When a 690 V circuit breaker interrupts a fault, hot ionised gas shoots up from its three arc chutes toward a painted steel cover. Something must keep that gas off the steel, or it could carry an arc from pole to pole.

Measure from the middle of the cover and back from its front edge.

- The gas leaves 79 mm below the cover's underside, through three slotted fields 62 mm wide and 115 apart, from 100 to 186 mm back.
- The cover's underside is flat for 195.5 mm to each side, from 4 to 227 back.
- It has 4.5 mm holes 29 back, in the middle and 152 to each side, and 3.1 mm holes 181 to each side, 68 and 217 back. The latter also hold a hanging plastic barrier on each side, under this part.
- Impulse voltage: 8 kV.
- Yearly need: 2,000.

GPO-3, a glass-reinforced polyester laminate, resists arcs and surface tracking, which is what this place asks for. The part is a flat sheet, so a router cuts it from 2 mm stock without a die.

- At roughly 10 kV/mm, 2 mm of clean laminate holds about 20 kV, against the 8 kV impulse.
- The sheet is 380 x 206 mm. It reaches 44 mm past the outermost gas slots at each side, about 81 mm past them in front and 39 mm behind, because the gas spreads as it rises.
- It ends 5.5 mm short of the cover's side bends, so it lies flat on the steel.
- The three screw holes are in the front margin, some 70 mm ahead of the slots, which keeps the metal screws out of the direct jet.
- The four rivet holes at the sides let each rivet hold cover, shield and barrier together.

The part in build123d (millimetres):

```python
"""Arc shield. x = 0 is the cover's middle, y = 0 lies 69 mm ahead of the cover's front edge, and z = 0 is its underside."""

from math import dist
from build123d import *

SIDES = (-1, 1)  # left, right
SHIELD_SCREWS = [(x, 98) for x in (-152, 0, 152)]
SHIELD_RIVET_X, SHIELD_RIVET_Y = 181, (137, 286)
SHIELD_RIVETS = [(s * SHIELD_RIVET_X, y) for s in SIDES for y in SHIELD_RIVET_Y]


def outline(*points, r=0):
    """A polygon whose corners are rounded by r, or by a point's third number."""
    clockwise = sum((b[0] - a[0]) * (b[1] + a[1]) for a, b in zip(points, points[1:] + points[:1])) > 0
    with BuildSketch() as s:
        Polygon(*[p[:2] for p in (points[::-1] if clockwise else points)], align=None)
        for radius in {p[2] if len(p) > 2 else r for p in points} - {0}:
            corners = [p for p in points if (p[2] if len(p) > 2 else r) == radius]
            fillet([v for v in s.vertices() if any(dist((v.X, v.Y), p[:2]) < 1e-4 for p in corners)], radius)
    return s.sketch


def rect(u0, u1, v0, v1, r=0):
    return outline((u0, v0), (u1, v0), (u1, v1), (u0, v1), r=r)


def discs(points, d):
    with BuildSketch() as s, Locations(*points):
        Circle(d / 2)
    return s.sketch


def prism(plane, sketch, length, mode, taper):
    if not taper:
        return extrude(plane * sketch, length, mode=mode)
    drafted = extrude(sketch, abs(length), taper=taper, mode=Mode.PRIVATE)
    return add(plane * (drafted if length > 0 else drafted.mirror(Plane.XY)), mode=mode)


def along_z(sketch, z0, z1, mode=Mode.ADD, taper=0):
    """Extrudes a sketch in (x, y)."""
    return prism(Plane.XY.offset(z0), sketch, z1 - z0, mode, taper)


with BuildPart() as p:
    along_z(rect(-190, 190, 88, 294, 4) - discs(SHIELD_SCREWS, 4.5) - discs(SHIELD_RIVETS, 3.1), -2, 0)

result = p.part
```
